The hydraulic cylinder of an excavator grab turns on a steel pin at each end. Its eyes need replaceable bearings, two side by side in each eye.

Each eye is 70 mm wide with a 48 mm bore, and the hardened pin is 40 mm nominal, ground to 39.92 mm. Measured from the eye's middle, grease nipples feed in radially at 18.5 mm to each side. Each bearing sits under one nipple.

The cylinder pushes with up to 159 kN. When its holding valve shuts it in against an outside load, it bears up to 210 kN. The two bearings in an eye share the load. Motion is a slow swing to and fro, in grit and rain, with greasing that is often late. The bearing must stay put in the eye. The grab line uses 480 a year.

Slow swinging under high load with poor greasing suits phosphor bronze on a hardened pin. The bush is turned from tube.

It is 33 mm long. Centred under its nipple it ends flush with the eye's face, and the pair leaves a 4 mm gap in the middle. The outside is 48.08 mm for the press fit. The bore is turned to 40.06 mm, because pressing closes it to about 40. That leaves the pin about 0.08 mm of play.

Grease enters through one 4 mm hole at mid-length and spreads round a groove 3 mm wide and 1 mm deep. After the groove and the 0.8 mm chamfers, 28.4 mm of length carries load. At 105 kN that is 105,000 / (40 × 28.4) = 92 MPa. That is acceptable only as a rare peak, when the cylinder is shut in. A full push gives 79,500 / (40 × 28.4) = 70 MPa, which is still heavy for bronze that is greased late, so the bush is a wear part to watch.

The model, in build123d:

```python
"""Eye bush, drawn along z from one end; its middle, at z = 16.5, lies 18.5 from the eye's middle. The grease hole faces +Y."""

from math import dist
from build123d import *

GREASE_D = 4
PIN_D = 40
PRESS, BUSH_CLOSING = 0.08, 0.06       # a bush's bore closes to its nominal size as it is pressed in
EYE_BORE = 48
EYE_BUSH = (PIN_D, EYE_BORE, 33)
BUSH_GROOVE = (3, 1)
UP = (Align.CENTER, Align.CENTER, Align.MIN)


def outline(corners):
    """A plate's outline through corners (x, y, radius)."""
    with BuildSketch() as plan:
        Polygon(*[c[:2] for c in corners], align=None)
        for x, y, r in corners:
            if r:
                fillet(plan.vertices().sort_by_distance((x, y, 0))[0], r)
    return plan.sketch


def chamfered(corners):
    """The points of a profile (r, z); a third number is the chamfer at that corner, a fourth the radius of its fillet."""
    points = []
    for before, here, after in zip(corners[-1:] + corners, corners, corners[1:] + corners[:1]):
        if len(here) != 3:
            points.append(here[:2])
            continue
        for other in (before, after):
            share = here[2] / dist(here[:2], other[:2])
            points.append((here[0] + share * (other[0] - here[0]), here[1] + share * (other[1] - here[1])))
    return points


def section(corners):
    """Half the section of a round piece, to revolve about z."""
    radii = {c[:2]: c[3] for c in corners if len(c) == 4}
    return Plane.XZ * outline([(*point, radii.get(point, 0)) for point in chamfered(corners)])


def sleeve_profile(bore, outside, length, chamfer=1):
    return [(bore / 2, 0, chamfer), (outside / 2, 0, chamfer), (outside / 2, length, chamfer), (bore / 2, length, chamfer)]


def drilling(at, way, *steps):
    """A stepped hole from a point along a direction; each step is (diameter, depth)."""
    with Locations(Plane(origin=at, z_dir=way)):
        for d, depth in steps:
            Cylinder(d / 2, depth, align=UP, mode=Mode.SUBTRACT)


def groove(z, width, d_a, d_b):
    """A ring-shaped groove between two diameters."""
    revolve(section([(d_a / 2, z), (d_b / 2, z), (d_b / 2, z + width), (d_a / 2, z + width)]), Axis.Z, mode=Mode.SUBTRACT)


def bush_profile(size):
    return sleeve_profile(size[0] + BUSH_CLOSING, size[1] + PRESS, size[2], 0.8)


def bush_groove(size):
    return (size[2] - BUSH_GROOVE[0]) / 2, BUSH_GROOVE[0], size[0] + 2 * BUSH_GROOVE[1]


size = EYE_BUSH
fed_from_outside = True

z, width, floor = bush_groove(size)
with BuildPart() as piece:
    revolve(section(bush_profile(size)), Axis.Z)
    groove(z, width, size[0], floor)
    if fed_from_outside:
        drilling((0, 0, size[2] / 2), (0, 1, 0), (GREASE_D, size[1]))

result = piece.part
```
